We need the deck that closes the top of a scrubber robot's chassis and carries its battery and water tank; 200 a year. Datum: floor under the drive axle's middle, x left, y rearward, z up. Two rails (x ±265 to ±273, y −486 to 158) and four 20 mm cross tubes (y −470, −350, −85, 85) end at z 283. On top stand a 22 kg battery, 330 × 230 at y −399, and a tank with 40 kg of water, y −215 to 160, with two feet 70 across and 12 deep at x ±130, y 0. A lift actuator passes through, 30 wide, y −281 to −222. Leads go down at x ±80 to ±161, y −238, a 12 mm water tube at (217, −244), and two 5 mm brake cables at (−25, 186). A 60 mm fan at (202, −432) blows down, and a 40 mm exhaust leaves at (−205, −318). Two 22 mm switches and a 30 mm socket face rearward at z 320, x −25, 89 and 32, behind a cover whose inside is y 215. M4 screws hold the side frames at x ±243, y −440, −195 and 125; the battery's straps at x ±100, y −530 and −268; the light bracket at x ±60, y −528; the contactor at x −202, y −443 and −365; the fuse box at x −202, y −532.5 and −454.5; a pump at x 177 and 227, y −330; the fan on a 50 mm square; and the cover at x ±125, z 312. Below is spray.

Everything stands on this plate, so it is one laser-cut piece of 4 mm mild steel, welded to rails and tubes and powder coated against the spray. At 4 mm it takes M4 threads directly, and the units on it need no nuts.

Its edge stops at x 269, which leaves 4 mm of each rail bare for the weld. Battery and tank both lie across cross tubes, so the plate between can be opened. There are two windows of 140 × 70 and one of 130 × 120 under the tank, and 73 mm holes for its feet. The actuator's opening is 42 × 70, at least 3 mm clear all round. Each group of leads gets a slot of 96 × 24, and the fan blows through five narrow slots. Rubber seals shut the lead slots. Spray would also come up through the 4 to 7 mm round the actuator, so a seal of 3 mm rubber, 56 × 84, is glued under the plate there. Its hole follows the actuator's outline, and it is slit to go round it. The water tube and the brake cables each have a 20 mm hole with a push-in rubber grommet. The tube's grommet has a 12 mm bore, and its hole lies on the tube's own line; without the grommet, 4 mm would stay open all round. The cables' grommet has two 5 mm holes, 7 mm apart, because a single 14 mm bore would stay open round them.

The rear edge is folded up 62 mm over a width of 270. Its outer face lies at y 215, against the cover, and holds both switches and the socket. No separate bracket is needed.

CAD program (CadQuery, mm):

```python
"""Floor plate."""

import cadquery as cq

WALL = 3  # formed ABS
HALF = 276
INSIDE = HALF - WALL
SEAM = 263
REAR_WALL = 218
USB_WAY = 16  # passes a USB-C plug, 12.35 x 6.5
RAIL_H = 40
RAIL_Y = (-486, 158)
FRAME_HIGH = SEAM + RAIL_H / 2
PLATE = 4
FLOOR = FRAME_HIGH + PLATE
LIGHT_WALL = -545
GROMMET_HOLE = USB_WAY + 4
CHARGE_HOLE = 30
PANEL_HOLE = 22.3
REAR_FLANGE_HALF, SWITCH_Z = 135, 320  # the floor's rear flange carries brake release, charging socket and isolator
CABLE_SLOT = (120, 96, 24)
CABLE_Y = -238
DECK_PIN_Y = -236
TANK_FOOT_X = 130
TANK_FOOT_D = 70
EXHAUST_XY = (-205, -318)
PUMP_X = 202
PUMP_Y = -300
PUMP_PORT = 15
FAN_Y = -432
FAN_PITCH = 50
BATTERY_Y = -399
BATTERY_STRAP_X = 100
BATTERY_STRAP_HALF = 139


def symmetric(points):
    return [*points, *((-x, y) for x, y in reversed(points))]


def grid(x, y, dx, dy=0):
    return [(x + i, y + j) for j in sorted({-dy / 2, dy / 2}) for i in sorted({-dx / 2, dx / 2})]


REAR_SCREWS = grid(0, 312, 2 * REAR_FLANGE_HALF - 20)
SIDE_FRAME_SCREWS = symmetric([(243, y) for y in (-440, -195, 125)])
BRAKE_RELEASE, CHARGE_SOCKET, ISOLATOR = ((x, SWITCH_Z) for x in (-25, 32, 89))
RELEASE_WAY = (BRAKE_RELEASE[0], 186)
BATTERY_SCREWS = grid(0, BATTERY_Y, 2 * BATTERY_STRAP_X, 2 * (BATTERY_STRAP_HALF - 8))
BRACKET_SCREWS = grid(0, LIGHT_WALL + 17, 120)
CONTACTOR_SCREWS = grid(-202, -404, 0, 78)
FUSE_BOX_SCREWS = grid(-202, -493.5, 0, 78)
PUMP_SCREWS = grid(PUMP_X, PUMP_Y - 30, 50)
FAN_SCREWS = grid(PUMP_X, FAN_Y, FAN_PITCH, FAN_PITCH)
TANK_FEET = symmetric([(TANK_FOOT_X, 0)])

edge, rear = INSIDE - 4, REAR_WALL - WALL


def window(points, width, height, r):
    """Cutters for windows with round corners in the floor."""
    return (
        cq.Workplane("XY", origin=(0, 0, FLOOR))
        .pushPoints(points)
        .rect(width, height)
        .extrude(-PLATE)
        .edges("|Z")
        .fillet(r)
    )


plate = (
    cq.Workplane("XY", origin=(0, 0, FRAME_HIGH))
    .polyline(symmetric([(250, LIGHT_WALL + 7), (edge, -516), (edge, RAIL_Y[1]), (228, rear - 9)]))
    .close()
    .extrude(PLATE)
    .edges("|Z")
    .fillet(5)
)

# rear flange, bent up with an inside radius of one plate thickness
flange = (
    cq.Workplane("YZ", origin=(-REAR_FLANGE_HALF, 0, 0))
    .moveTo(rear - 20, FRAME_HIGH)
    .lineTo(rear - 2 * PLATE, FRAME_HIGH)
    .tangentArcPoint((2 * PLATE, 2 * PLATE))
    .lineTo(rear, FRAME_HIGH + 62)
    .lineTo(rear - PLATE, FRAME_HIGH + 62)
    .lineTo(rear - PLATE, FLOOR + PLATE)
    .tangentArcPoint((-PLATE, -PLATE))
    .lineTo(rear - 20, FLOOR)
    .close()
    .extrude(2 * REAR_FLANGE_HALF)
)

part = (
    plate.union(flange)
    .cut(window([(0, DECK_PIN_Y - 14)], 42, 70, 6))  # deck actuator; a rubber seal glued underneath shuts the gap
    .cut(window(symmetric([(CABLE_SLOT[0], CABLE_Y)]), *CABLE_SLOT[1:], 6))
    .cut(window(symmetric([(TANK_FOOT_X, -145)]), 140, 70, 20))  # the tank spans these windows
    .cut(window([(0, 0)], 130, 120, 20))
)

for k in range(-2, 3):  # the fan blows out here
    part = part.cut(
        cq.Workplane("XY", origin=(PUMP_X, FAN_Y + 10 * k, FLOOR)).slot2D(54 - 4 * k**2, 6).extrude(-PLATE)
    )

floor_screws = [
    *SIDE_FRAME_SCREWS,
    *BATTERY_SCREWS,
    *BRACKET_SCREWS,
    *CONTACTOR_SCREWS,
    *FUSE_BOX_SCREWS,
    *PUMP_SCREWS,
    *FAN_SCREWS,
]
for points, d in (
    ([(PUMP_X + PUMP_PORT, -244), RELEASE_WAY], GROMMET_HOLE),  # water tube and brake cables, in rubber grommets
    ([EXHAUST_XY], 41),
    (TANK_FEET, TANK_FOOT_D + 3),
    (floor_screws, 4),
):
    part = part.cut(cq.Workplane("XY", origin=(0, 0, FLOOR)).pushPoints(points).circle(d / 2).extrude(-PLATE))

for points, d in (
    ([CHARGE_SOCKET], CHARGE_HOLE + 0.5),
    ([BRAKE_RELEASE, ISOLATOR], PANEL_HOLE),
    (REAR_SCREWS, 4),
):
    part = part.cut(cq.Workplane("XZ", origin=(0, rear, 0)).pushPoints(points).circle(d / 2).extrude(PLATE))

result = part
```
